The round base of a small robot arm has a service window in front of its shoulder motor. This part closes it. Sizes are in mm from the midpoint between the two screws.

- The window is 52 wide. It reaches from 11 below the datum to 8 above.
- It opens in a flat machined on the column, 84 wide and 31 high, centred on the datum.
- Two M4 threads, 7 deep, lie 33 to each side.
- Nothing may fall through into the drive, so the part must overlap the window all round.
- It carries no load. It is seen from the front, indoors, and comes off for service.
- 1,000 a year.

The window only needs closing, so a flat sheet will do: 1 mm DC01, laser cut, tumbled to take off the burrs, and painted because it is seen.

At 78 × 28 mm it stays inside the 84 × 31 mm flat, with 1.5 mm free above and below. It laps the window by 3 mm at the bottom, 6 mm at the top and 13 mm at each side. The side laps also hold the screws.

Two Ø4.5 holes 66 mm apart give the M4 screws 0.25 mm of room all round. Corners of R2 leave no sharp points for the hand that removes it. A bent rim would add a step and stiffen a part that nothing loads.

The model, in FreeCAD:

```python
"""Window cover."""

import FreeCAD as App
import Part
from FreeCAD import Vector

CLEAR = {3: 3.4, 4: 4.5, 5: 5.5, 6: 6.6, 8: 9}  # ISO 273 medium
WINDOW_SCREWS = (-33, 33)
WINDOW_COVER = (78, 28, 1)


def pierce(piece, d, points):
    length = piece.BoundBox.ZLength + 2
    return piece.cut([Part.makeCylinder(d / 2, length, Vector(x, y, -1)) for x, y in points])


def window_cover():
    width, height, thickness = WINDOW_COVER
    cover = Part.makeBox(width, height, thickness, Vector(-width / 2, -height / 2, 0))
    corners = [e for e in cover.Edges if abs(e.CenterOfMass.z - thickness / 2) < 1e-6]
    cover = cover.makeFillet(2, corners)
    return pierce(cover, CLEAR[4], [(y, 0) for y in WINDOW_SCREWS])


result = window_cover()
Part.show(result)
```
